- One of two beams that join the left and right halves of a robot over a crop bed.
- It rests on two posts, each 40 mm across the bed and 80 mm along it. Their centres are 980 mm apart at the widest setting and up to 300 mm closer at the narrowest; any width between must clamp.
- Under it, two corner brackets a post, 40 mm apart, hold by M8 screws.
- The front beam also carries a sensor boom, by M8 screws 316 mm either side of the middle, and an equipment box, 95 mm either side, all on its front face.
- Load: 1,472 N hung at mid-length at a standstill. The ground supports the robot 650 mm either side of the middle.
- Customers hang tools anywhere along it.
- Outdoors all year. 60 a year.

Brackets that must clamp at any width, and tools hung anywhere, call for continuous slots. The beam is therefore stock 40 x 80 mm T-slot profile in 6063-T6, sawn to length and anodised all over.

It lies flat, 80 mm along the bed like the posts. Its two lower slots are 40 mm apart and line up with the two brackets under each post. The slot in the front face takes boom and box at any spacing, so nothing is drilled.

At 1,020 mm long, its ends are flush with the posts' outer faces at the widest setting.

The ground's reaction gives the largest moment: 736 N x 650 mm = 478 Nm at mid-length. Only the 2.4 mm outer skins, less the slots, give 2 x 63.6 x 2.4 x 18.8² = 108,000 mm⁴, and so 89 MPa, roughly half the alloy's yield strength.

CAD program (FreeCAD, mm):

```python
"""Cross beam, drawn standing on end: z runs along its length from the middle, x along its 80 mm side."""

import math

import FreeCAD as App
import Part
from FreeCAD import Vector

EDGE = 0.5  # lead-in chamfer
SLOT8 = dict(cell=40, mouth=8.2, lip=4.3, wide=10, deep=8.2, floor=5.9, bottom=12.3, core=6.8, corner=4, wall=2.4)
BEAM_L = 1020
BAR = 40


def outline(corners):
    """A closed wire through (u, w) or (u, w, corner radius), the rounded corners being square."""
    points = [Vector(c[0], c[1], 0) for c in corners]
    runs, arcs = [], []
    for i, c in enumerate(corners):
        p = points[i]
        if len(c) > 2:
            radius = c[2]
            back = (points[i - 1] - p).normalize() * radius
            ahead = (points[(i + 1) % len(points)] - p).normalize() * radius
            middle = p + (back + ahead) * (1 - math.sqrt(0.5))
            arcs.append(Part.Arc(p + back, middle, p + ahead).toShape())
            runs.append((p + back, p + ahead, arcs[-1]))
        else:
            runs.append((p, p, None))
    edges = []
    for i, (start, end, arc) in enumerate(runs):
        if arc is not None:
            edges.append(arc)
        edges.append(Part.LineSegment(end, runs[(i + 1) % len(runs)][0]).toShape())
    return Part.Wire(edges)


def profile_corners(cells, cell, mouth, lip, wide, deep, floor, bottom, core, corner, wall):
    """Outline, voids and core centres of a T-slot profile that is one cell thick."""
    centres, half = [cell * (k - (cells - 1) / 2) for k in range(cells)], cell / 2
    side = [(-mouth / 2 - EDGE, 0), (-mouth / 2, EDGE), (-mouth / 2, lip), (-wide, lip), (-wide, deep), (-floor, bottom)]
    slot = side + [(-a, d) for a, d in side[::-1]]
    end = centres[-1] + half
    run = [(c + a, d - half) for c in centres for a, d in slot] + [(end, -half, corner)] + [(end - d, a) for a, d in slot] + [(end, half, corner)]
    rib, web = half - wide - wall, half - bottom - floor
    quarter = [(bottom, floor), (rib, half - rib - web), (rib, half - wall)]
    upper = quarter + [(-a, b) for a, b in quarter[::-1]]
    voids = [[(c + half + a, b) for a, b in upper + [(a, -b) for a, b in upper[::-1]]] for c in centres[:-1]]
    if cell == BAR:
        near, far = wide + wall, half - wall
        voids += [[(i * (centres[-1] + a), j * b) for a, b in ((near, near), (far, near), (far, far - 1), (far - 1, far), (near, far))] for i in (-1, 1) for j in (-1, 1)]
    return run + [(-c[0], -c[1], *c[2:]) for c in run], voids, centres


def profile(cells, series, length):
    """The T-slot profile as a bar, centred on its length."""
    corners, voids, centres = profile_corners(cells, **series)
    base, along = Vector(0, 0, -length / 2), Vector(0, 0, length)
    body = Part.Face(outline(corners)).extrude(along).translated(base)
    cuts = [Part.Face(outline(void)).extrude(along).translated(base) for void in voids]
    cuts += [Part.makeCylinder(series["core"] / 2, length, Vector(c, 0, -length / 2)) for c in centres]
    return body.cut(cuts)


cells = 2
length = BEAM_L

result = profile(cells, SLOT8, length)
Part.show(result)
```
